Fan air must not escape sideways between a charge-air cooler and the fan shroud behind it, so the gap needs a wall, which also ties the two together and holds the edge of a fan guard. Taking the cooler's front face and mid-height as zero, the cooler is 115 mm deep, with upright edges rounded by 5 mm between its tanks, M8 threads in its side 23 and 102 mm back, 490 mm above and below, and M6 threads in its front, 14 mm in from the side, at mid-height and 248 mm above and below. The shroud's cheek, flush with the cooler's side, runs from 282 to 318 mm back over a height of 790 mm and has M8 nuts 300 mm back, 270 mm above and 335 mm below; people brush past this wall, and 300 are needed a year.

One flat sheet can cover cooler side, gap and shroud cheek, as all three lie in a plane. I take 3.04 mm S235, because the wall also carries a guard on a shaking engine, and cut and fold it on laser and brake.

Between the cooler's tanks the sheet runs back 318 mm, to the end of the shroud. Above and below, where only the tanks need holding, it narrows to ears 129 mm deep that reach the M8 screws.

The front edge is folded round the cooler's face as a flange 27 mm wide, with three holes for the M6 screws. It covers the core's edge and stiffens the long free side. The flange is 780 mm high and stops short of the ears, so the bend ends in a clean step.

The outer rim is broken by 0.3 mm before coating, for passing hands and so that the powder holds. An upright slot of 18 x 72 mm lies in the upper half. It is meant for a hook that lifts cooler and shroud together. Over the cooler's 115 mm its side would shut the slot, and a hook would get no deeper than the sheet's 3 mm. So the slot's middle lies 140 mm back, in the gap behind the cooler, and its front edge clears the cooler by 16 mm; after the lift it is taped over, so that no air escapes. The wall on the other side takes a second hook, and I ask its designer to put that slot 140 mm back too.

The model, in FreeCAD:

```python
"""Near side plate. x runs back from the cooler's front face and z up from its mid-height; the cooler's side lies at y = -426.96."""

import math
import FreeCAD as App
import Part
from FreeCAD import Vector

BEND_R = {0.25: 0.3, 1.52: 2, 1.9: 2, 2.66: 3, 3.04: 4, 4.76: 6, 6.35: 8, 9.53: 12}  # inside bend radius for each gauge
CLEAR = {4: 4.5, 5: 5.5, 6: 6.6, 8: 9, 10: 11, 12: 13.5, 14: 15, 16: 17.5}
EDGE_BREAK, HAND_GIRTH = 0.3, 250  # chamfer of the outer rim; outlines shorter than the girth, as of the slot and the holes, stay as cut
SIDES = (-1, 1)  # below, above mid-height
PACK_W = 860
PACK_H = 1020
CORE_H = 800
SIDE_T = 3.04
EAR_END = 129
SHROUD_END = 318
SIDE_BOLTS = [(x, s * 490) for x in (23, 102) for s in SIDES]
EDGE_BOLT_Y, EDGE_BOLT_Z = 413, (-248, 0, 248)
GUARD_BOLTS = [(300, -335), (300, 270)]


def rect(u0, u1, v0, v1, radius=0):
    return [(u0, v0, radius), (u1, v0, radius), (u1, v1, radius), (u0, v1, radius)]


def pad(centre, width, height, radius=0):
    return rect(centre[0] - width / 2, centre[0] + width / 2, centre[1] - height / 2, centre[1] + height / 2, radius)


def track(points, radii):
    """Straight runs through points, joined by arcs."""
    stations = []
    for k, (point, radius) in enumerate(zip(points, radii)):
        if radius:
            back = (points[k - 1] - point).normalize()
            ahead = (points[(k + 1) % len(points)] - point).normalize()
            half = back.getAngle(ahead) / 2
            reach, rise = radius / math.tan(half), radius / math.sin(half) - radius
            stations.append([point + back * reach, point + (back + ahead).normalize() * rise, point + ahead * reach])
        else:
            stations.append([point])
    edges = []
    for k, station in enumerate(stations):
        if len(station) == 3:
            edges.append(Part.Arc(*station).toShape())
        start = stations[(k + 1) % len(stations)][0]
        if (start - station[-1]).Length > 1e-6:
            edges.append(Part.LineSegment(station[-1], start).toShape())
    return Part.Wire(edges)


def prism(axis, start, end, corners):
    """A block along y or z; a third number rounds that corner."""
    if axis == "y":
        points, way = [Vector(c[0], start, c[1]) for c in corners], Vector(0, end - start, 0)
    else:
        points, way = [Vector(c[0], c[1], start) for c in corners], Vector(0, 0, end - start)
    return Part.Face(track(points, [sum(c[2:]) for c in corners])).extrude(way)


y, half, core = -PACK_W / 2, PACK_H / 2, CORE_H / 2
inner = y + SIDE_T

plate = prism("y", y, inner, [
    (0, -half, 4), (EAR_END, -half, 4), (EAR_END, -core, 14), (SHROUD_END, -core),
    (SHROUD_END, core), (EAR_END, core, 14), (EAR_END, half, 4), (0, half, 4),
    (0, core - 4), (8, core - 4), (8, 4 - core), (0, 4 - core),
])
flange = prism("z", 10 - core, core - 10, [
    (20, y), (-SIDE_T, y, BEND_R[SIDE_T] + SIDE_T), (-SIDE_T, y + 27),
    (0, y + 27), (0, inner, BEND_R[SIDE_T]), (20, inner),
])
plate = plate.fuse(flange).removeSplitter()

cuts = [prism("y", y, inner, pad((140, 269), 18, 72, 8.5))]  # lifting slot, in the gap behind the cooler
for x, z in SIDE_BOLTS + GUARD_BOLTS:
    cuts.append(Part.makeCylinder(CLEAR[8] / 2, SIDE_T, Vector(x, y, z), Vector(0, 1, 0)))
for z in EDGE_BOLT_Z:
    cuts.append(Part.makeCylinder(CLEAR[6] / 2, SIDE_T, Vector(-SIDE_T, -EDGE_BOLT_Y, z), Vector(1, 0, 0)))
plate = plate.cut(cuts)

# the rim of the outer face, without the line where the bend begins
face = max([f for f in plate.Faces if f.BoundBox.YMax < y + 0.01], key=lambda f: f.Area)
rims = [e for wire in face.Wires if wire.Length > HAND_GIRTH for e in wire.Edges]
rims = [e for e in rims if not (e.CenterOfMass.x < 8 and abs(e.CenterOfMass.z) < 1)]
plate = plate.makeChamfer(EDGE_BREAK, rims)

result = plate
Part.show(result)
```
